Four quadcopter arms, each 5.5 mm thick, meet with pointed roots between two flat plates and leave a diamond-shaped gap at the frame's centre. Measured from that centre, the gap's points lie at y = ±4.98 mm, and its four sides fall away at 22 degrees to the x axis until the roots end at x = ±9.0 mm. We need a filler that passes an endwise blow from one arm to the others, 60 N square to a side, without taking any clamping force from the plates; during assembly it slides in along y once the first two roots are in place, and 2,000 are used a year.

The blow has to cross from one root to the next, so the key follows the four sides of the gap with 0.05 mm of play at each. That lets it slide in, yet it takes load after very little movement.

It must not be gripped by the plates, which sit 5.5 mm apart on the arms. At 5 mm thick it leaves them 0.5 mm.

I cut the two long points off at x = ±8.5 mm, just short of where the roots end. Beyond that there is nothing to bear on, and thin tips would only chip. All six corners are rounded to 1 mm.

The load is small: 60 N on a side about 8 mm long and 5 mm thick is 1.5 MPa. Phenolic laminate carries that easily, and the piece is routed from flat sheet in one outline cut, with no holes.

The part in CadQuery (millimetres):

```python
"""Arm key."""

import math
import cadquery as cq

KEY_T = 5.0  # thinner than the arms, so that the plates grip only these
WHEELBASE = 315.0
MOTOR_Y = 91.5  # 7 inch propellers (177.8) pass each other by 5 mm
MOTOR_X = math.sqrt((WHEELBASE / 2) ** 2 - MOTOR_Y**2)
STACK_SQUARE = 30.5
STACK_SCREW = (STACK_SQUARE / 2, STACK_SQUARE / 2)
ARM_RUN = cq.Vector(MOTOR_X, MOTOR_Y) - cq.Vector(STACK_SCREW)
ARM_ANGLE = math.degrees(math.atan2(ARM_RUN.y, ARM_RUN.x))  # from the crosswise axis
ROOT_PLAY = 0.05  # between two roots, and between root and key
ROOT_FLANK = math.radians(90 - ARM_ANGLE)  # from the arm's axis
ROOT_POINT_X = (ROOT_PLAY / 2 - MOTOR_X) / math.sin(ROOT_FLANK)
KEY_L, KEY_R = 17.0, 1.0
KEY_FLANK = ROOT_FLANK - math.radians(ARM_ANGLE)  # from the crosswise axis


def on_arm(x):
    """Where a point of the arm's axis lies in the frame."""
    return cq.Vector(MOTOR_X, MOTOR_Y) + ARM_RUN.normalized() * x


def key_outline():
    point = on_arm(ROOT_POINT_X)
    middle = point.y + point.x * math.tan(KEY_FLANK) - ROOT_PLAY / math.cos(KEY_FLANK)
    end = middle - KEY_L / 2 * math.tan(KEY_FLANK)
    return [
        (0, -middle),
        (KEY_L / 2, -end),
        (KEY_L / 2, end),
        (0, middle),
        (-KEY_L / 2, end),
        (-KEY_L / 2, -end),
    ]


result = (
    cq.Workplane("XY")
    .polyline(key_outline())
    .close()
    .extrude(KEY_T)
    .edges("|Z")
    .fillet(KEY_R)
)
```
